A small spring keeps a ratchet pawl pressed into the teeth of a pipe cutter's blade. Datum: the pawl's pivot pin, 5.9 mm; x toward the grip, y up, z along the pin.

- Pawl: 4 mm thick, z −2 to +2. Its tail's upper edge runs from (−7.6, −1) to (−29.9, −7.9); pressing it down seats the pawl.
- Free space on the pin beside the pawl: z −4.7 to −2.
- Reaction point: the underside of a fixed 3 mm pin at (−27.2, −11.7), which crosses the whole width.
- Seating torque at least 30 N mm; the pawl lifts 8° at each tooth and at release.
- Oil and dust; 50,000 a year.

With only 2.7 mm beside the pawl, the coil has to be short. I use 0.8 mm spring steel wire and 1.65 turns, which take up 2.2 mm along the pin. The coil is 6.8 mm inside, too wide to grip the 5.9 mm pin; the tail's push on the hook only draws one side of it against the pin, with about 3 N.

One leg is 32 mm long and passes under the fixed pin, which holds it down. The other is 6.7 mm long and ends in a hook, bent along z, that reaches across the pawl's tail and presses it from above.

So few turns would make a stiff spring, but the long leg bends too and counts as about half a turn. The rate comes to about 1.4 N mm a degree. Wound 28° at fitting, it gives 39 N mm, and 8° of lift adds only 11 N mm. At that 50 N mm the wire sees 32 × 50 / (π × 0.8³) = 1,000 MPa, which suits hard-drawn spring wire.

CAD program (CadQuery, mm):

```python
"""Holding spring, drawn as fitted. Free, it is wound 28 degrees less: 566.6 instead of 594.6.

The coil's axis is the pivot pin's; z = 0 here lies at z = -3.95 from the middle of the pawl.
"""

from math import cos, radians, sin
import cadquery as cq


def polar(radius, angle, centre=(0, 0)):
    return centre[0] + radius * cos(radians(angle)), centre[1] + radius * sin(radians(angle))


COIL_GAP, HOOK_R = 0.05, 1.8
HOLDING_SPRING = (0.8, 3.8, 32, 34.4, 594.6, 6.7, -90, 2.5)


def spring_ends(wire, radius, first, heading, wound, last, *hook):
    """The ends of a torsion spring's legs; its coil starts at z = 0 and rises."""
    out = heading - wound
    return ((*polar(-first, heading, polar(radius, heading + 90)), 0),
            (*polar(last, out, polar(radius, out + 90)), (wire + COIL_GAP) * wound / 360))


sizes = HOLDING_SPRING

wire, radius, first, heading, wound, _, *hook = sizes
start, end = (cq.Vector(*p) for p in spring_ends(*sizes))
out = cq.Vector(*polar(1, heading - wound), 0)

helix = cq.Wire.makeHelix(wire + COIL_GAP, end.z, radius, lefthand=True)
coil = helix.rotate(cq.Vector(0, 0, 0), cq.Vector(0, 0, 1), heading + 90).Edges()[0]
path = [
    cq.Edge.makeLine(start, coil.startPoint()),
    coil,
    cq.Edge.makeLine(coil.endPoint(), end),
]
if hook:
    tilt = radians(hook[0])
    aside = cq.Vector(*polar(cos(tilt), heading - wound - 90), -sin(tilt))
    bend_end = end + (out + aside) * HOOK_R
    path += [
        cq.Edge.makeTangentArc(end, out, bend_end),
        cq.Edge.makeLine(bend_end, bend_end + aside * hook[1]),
    ]

result = (
    cq.Workplane(cq.Plane(origin=start, normal=(*polar(1, heading), 0)))
    .circle(wire / 2)
    .sweep(cq.Wire.assembleEdges(path), isFrenet=True, transition="transformed")
)
```
